- Fixed pivot of a crawler's camera lift. The lift arm swings on it and is then clamped to it at the chosen height.
- Measured from the crawler's middle, across it:
  - Chassis cheeks from 22 to 46 mm on both sides, with 12 mm reamed holes in line.
  - An M5 set screw comes down into each hole at 34 mm.
  - Between the cheeks, the arm's slit barrel, 43.4 mm long with a 12 mm bore.
- The shaft must neither turn nor creep sideways. It goes in from the left and must come out again after years of use.
- Twist: 2.8 N·m if the lift's balancing spring fails.
- Sewage and grit, with no coating that clamping could wear through.
- One per crawler, 120 a year.

The arm grips this shaft by friction, so the middle stays plain and round at 11.97 mm. The 0.03 mm of play lets the arm swing when loosened, and the slit barrel has little to close before it grips.

Twist is no problem for 12 mm: even if one cheek takes it all, 16 × 2,800 / (π × 12³) = 8 MPa. Corrosion and wear choose the material, so it is turned from 316 stainless.

Two flats, 1 mm deep and 10 mm long, sit at 34 mm from the middle under the set screws. They stop the shaft turning, and any burr the screws raise stays below the round surface, so the shaft can still be pulled through its reamed holes. They end well inside the cheeks and leave the clamped length untouched.

A 15 mm head, 2 mm thick, stops against the left cheek and brings the flats under their screws. The far end has a chamfer to lead it in and a centre hole for the tailstock. In a plain 90° cone a 60° tailstock centre would bear only on its tip, so the hole has a 60° seat, 3 mm wide at its mouth, and a 1.25 mm pilot that keeps the tip clear.

CAD program (CadQuery, mm):

```python
"""Clamp shaft. Z runs across the crawler from its middle, left to right, and Y points up."""

import cadquery as cq

SIDES = (-1, 1)  # left, right
LEAD_IN = 0.5
SIDE_Y = 46
CLAMP_D = 12
SHAFT_SCREW_Y = 34

CENTRE_HOLE, CENTRE_PILOT, CENTRE_DEPTH = 3, 1.25, 2.8  # for the tailstock: width at the mouth, pilot, and depth to where the pilot's point begins
CENTRE_SEAT = (CENTRE_HOLE - CENTRE_PILOT) / 2 * 3**0.5  # depth of its 60 degree cone
CLAMP_SHAFT_PROFILE = [(0, -SIDE_Y - 2), (7, -SIDE_Y - 2), (7.5, -SIDE_Y - 1.5), (7.5, -SIDE_Y), (CLAMP_D / 2 - 0.015, -SIDE_Y), (CLAMP_D / 2 - 0.015, SIDE_Y - LEAD_IN), (CLAMP_D / 2 - LEAD_IN, SIDE_Y),
                       (CENTRE_HOLE / 2, SIDE_Y), (CENTRE_PILOT / 2, SIDE_Y - CENTRE_SEAT), (CENTRE_PILOT / 2, SIDE_Y - CENTRE_DEPTH), (0, SIDE_Y - CENTRE_DEPTH - CENTRE_PILOT / 2 / 3**0.5)]
SHAFT_FLAT, SHAFT_FLAT_LENGTH = 5, 10

shaft = cq.Workplane("XZ").polyline(CLAMP_SHAFT_PROFILE).close().revolve(360, (0, 0, 0), (0, 1, 0))
flats = (
    cq.Workplane("XY")
    .pushPoints([(0, SHAFT_FLAT, s * SHAFT_SCREW_Y) for s in SIDES])
    .box(CLAMP_D, 2, SHAFT_FLAT_LENGTH, centered=(True, False, True))
)

result = shaft.cut(flats)
```
